Four slanting struts tie the base plate of an underwater vehicle to its deck, and carry the base when the vehicle is lifted. This piece is the end of a strut, top and bottom.

1. The strut is titanium tube, 18 mm outside, 2 mm wall. It meets the piece in the middle, 30 degrees off square, leaning across the line of the screws.
2. The plate on the other side is 8 mm thick and has two 9 mm holes, 72 mm apart. M8 × 16 screws come through it; only their heads can be reached.
3. With the ship rolling, the strut pulls with up to 2.6 kN along its axis.
4. It stays in sea water for years.
5. 160 a year.

The strut pulls at the middle while two screws hold the ends, so the piece is a short beam. It is titanium grade 2, like the tube, because the two are welded.

- **Thickness, 8 mm.** The pull square to the plate is 2.6 × cos 30° = 2.25 kN. Half of it acts 27 mm from the tube's edge: 30 N m on 30 × 8²/6 = 320 mm³, or 95 MPa against a yield of 275.
- **Threads.** Both M8 threads go right through. A 16 mm screw fills the 8 mm plate and the 8 mm pad and ends flush, so no nut is needed on the side that can't be reached.
- **Outline, 30 × 96 mm.** The slanted tube covers 21 mm of the width, which leaves over 4 mm each side for the weld. The corners are rounded to 8 mm.

It is laser-cut from plate, then drilled and tapped. Top and bottom are the same piece.

The part in FreeCAD (millimetres):

```python
"""Strut pad."""

import FreeCAD as App
import Part
from FreeCAD import Vector

PAD_T, PAD_PITCH = 8, 72


def threaded(shape, places, m, depth):
    """Threads right through."""
    tools = [Part.makeCylinder(m / 2, depth + 2, place - Vector(0, 0, depth + 1)) for place in places]
    return shape.cut(tools)


width, length = 30, PAD_PITCH + 24
pad = Part.makeBox(width, length, PAD_T, Vector(-width / 2, -length / 2, 0))
pad = pad.makeFillet(8, [e for e in pad.Edges if e.BoundBox.ZLength > PAD_T / 2])
pad = threaded(pad, [Vector(0, dy * PAD_PITCH / 2, PAD_T) for dy in (-1, 1)], 8, PAD_T)

result = pad
Part.show(result)
```
